This piece closes the underside of a small sumo robot's steel deck. Datum: the deck's lower face under the wheel axis; front is -y, mm.

- The deck is 95.6 wide from y = -61.7 to -21.7, then steps in to 80, tapers to 68 at y = -15.7 and goes on as a 48 wide tail ending at y = 14.6. Wheels 30.7 across turn beside the tail, from x = ±25.5 outward, on an axis 8.3 above the datum.
- M2 threads in the deck: (±7, -47.7), (±42, -26.5), (±10, -14.5).
- Seven sensors stand on this piece; the front ones reach y = -57.6.
- Two line sensors, 7.6 x 12.7, hang 2.0 below the deck. Their solder pads are at (±43.3, -60.3), 1.1 from the front end, and they are turned 33° inward to the rear.
- A battery door, 70 x 22.5 with 5 mm corners, is centred at (0, -32).
- Screws with 4.7 mm heads at (±42.0, -46.4) and (±18.3, ±10.6) must stay reachable.
- The floor is 6.7 below the datum, 4.7 at y = -58.
- Weight helps grip: at least 50 g. An opponent's blade may scrape along it.
- 120 a year.

Weight is wanted here and the floor is close, so the plate is 2.28 mm mild steel: about 3,400 mm² of it weighs 61 g, and 2.4 mm of air remains under its front edge. It is laser-cut, countersunk in a jig and powder-coated.

The outline follows the deck but stops at y = -58.3, just ahead of the front sensors' feet. Notches with 0.5 mm of play clear the line sensors, which end 0.25 mm inside the plate's lower face.

The door's opening has 0.4 mm of play all round; 0.06 mm of powder on both edges leaves 0.28 mm.

Six M2 countersinks are opened to 5 mm, so the heads lie 0.3 mm deep and a passing blade can't catch them. Holes of 5.5 mm give access to the other screws; the rear two run out to the edge. The front two break into the line sensors' notches through a 1.4 mm gap, which leaves 3.0 mm of steel between each hole and the plate's side.

The part in FreeCAD (millimetres):

```python
"""Bottom plate."""

from math import cos, radians, tan

import FreeCAD as App
import Part
from FreeCAD import Vector

PLATE = 2.28  # 13 gauge
SHEET = 1.21  # 18 gauge
M2_CLEAR = 2.4
BASE_W, BASE_REAR = 95.6, -21.7
TAIL_W, TAIL_END = 48, 14.6
GUSSET = [(40, BASE_REAR), (34, -15.7), (TAIL_W / 2, -15.7)]  # ahead of each tyre
BASE_CORNER_R = 0.5
BOTTOM_FRONT = -58.3
BOTTOM_SCREWS = [(s * x, y) for x, y in ((7, -47.7), (42, -26.5), (10, -14.5)) for s in (1, -1)]
BOTTOM_SINK = 5  # the heads lie 0.3 deep, clear of an opponent's blade
ACCESS_D = 5.5  # the shell's and the motor holder's screws come out through the bottom plate
SIDE_WALL = (47, -55, 88.5, 24)
LUG_T = 3.04
LUG_W = 5
LUG_ALONG = 8.5
LUG_INSET = SHEET / cos(radians(SIDE_WALL[3])) + LUG_T * tan(radians(SIDE_WALL[3])) + LUG_W / 2
LUG_AT = App.Placement(
    Vector(SIDE_WALL[0], SIDE_WALL[1], 0), App.Rotation(Vector(0, 0, 1), SIDE_WALL[2])
).multVec(Vector(LUG_ALONG, LUG_INSET, 0))
SHELL_SCREWS = [(s * LUG_AT.x, LUG_AT.y) for s in (1, -1)]
EAR_PITCH = 12.2
EAR_Y = -10.6
HOLDER_SCREWS = [(s * 1.5 * EAR_PITCH, y) for y in (EAR_Y, -EAR_Y) for s in (1, -1)]
LINE_AT, LINE_TURN = (43.3, -60.3), 33
LINE_W = 7.6
LINE_L = 12.7
LINE_END = 1.1
LINE_PLAY = 0.5
LINE_PLACES = [
    App.Placement(Vector(s * LINE_AT[0], LINE_AT[1], 0), App.Rotation(Vector(0, 0, 1), s * LINE_TURN))
    for s in (1, -1)
]
BATTERY_W = 20
BATTERY_Y = -32
PAD_FITTED = 0.75
CRADLE_W = BATTERY_W + 2 * PAD_FITTED
CRADLE_LEAD_IN = 0.5
BAY_W = CRADLE_W + 2 * CRADLE_LEAD_IN
DOOR_L = 70
DOOR_R = 5
DOOR_PLAY = 0.4


def both_sides(half):
    """A closed outline from its +x half."""
    return [*half, *((-x, y) for x, y in reversed(half))]


def base_half(front):
    return [(BASE_W / 2, front), (BASE_W / 2, BASE_REAR), *GUSSET, (TAIL_W / 2, TAIL_END)]


def upright_edges(shape):
    return [e for e in shape.Edges if e.BoundBox.ZLength > PLATE / 2]


def rounded_block(width, length, y, radius):
    """A block through the plate, centred on (0, y), with rounded corners."""
    block = Part.makeBox(width, length, PLATE, Vector(-width / 2, y - length / 2, -PLATE))
    return block.makeFillet(radius, upright_edges(block))


def open_slot(x, y):
    """A round-ended slot through the plate, open to the rear."""
    r = ACCESS_D / 2
    left, right = Vector(x - r, y, -PLATE), Vector(x + r, y, -PLATE)
    rear = Vector(0, TAIL_END, 0)
    wire = Part.Wire([
        Part.Arc(left, Vector(x, y - r, -PLATE), right).toShape(),
        Part.LineSegment(right, right + rear).toShape(),
        Part.LineSegment(right + rear, left + rear).toShape(),
        Part.LineSegment(left + rear, left).toShape(),
    ])
    return Part.Face(wire).extrude(Vector(0, 0, PLATE))


points = [Vector(x, y, -PLATE) for x, y in both_sides(base_half(BOTTOM_FRONT))]
plate = Part.Face(Part.makePolygon(points + points[:1])).extrude(Vector(0, 0, PLATE))
plate = plate.makeFillet(
    BASE_CORNER_R, [e for e in upright_edges(plate) if e.CenterOfMass.y > BOTTOM_FRONT + 1]
)

for place in LINE_PLACES:  # room for the line sensors
    room = rounded_block(
        LINE_W + 2 * LINE_PLAY,
        LINE_L + LINE_END + LINE_PLAY,
        (LINE_L - LINE_END + LINE_PLAY) / 2 - LINE_END,
        BASE_CORNER_R,
    )
    plate = plate.cut(room.transformed(place.toMatrix()))

# for the battery door
plate = plate.cut(
    rounded_block(DOOR_L + 2 * DOOR_PLAY, BAY_W + 2 * DOOR_PLAY, BATTERY_Y, DOOR_R + DOOR_PLAY)
)

for x, y in SHELL_SCREWS + HOLDER_SCREWS[:2]:
    plate = plate.cut(Part.makeCylinder(ACCESS_D / 2, PLATE, Vector(x, y, -PLATE)))
for x, y in HOLDER_SCREWS[2:]:  # the rear two are open to the edge
    plate = plate.cut(open_slot(x, y))

for x, y in BOTTOM_SCREWS:
    at = Vector(x, y, -PLATE)
    plate = plate.cut(Part.makeCylinder(M2_CLEAR / 2, PLATE, at))
    plate = plate.cut(Part.makeCone(BOTTOM_SINK / 2, 0, BOTTOM_SINK / 2, at))  # 90 degrees

result = plate
Part.show(result)
```
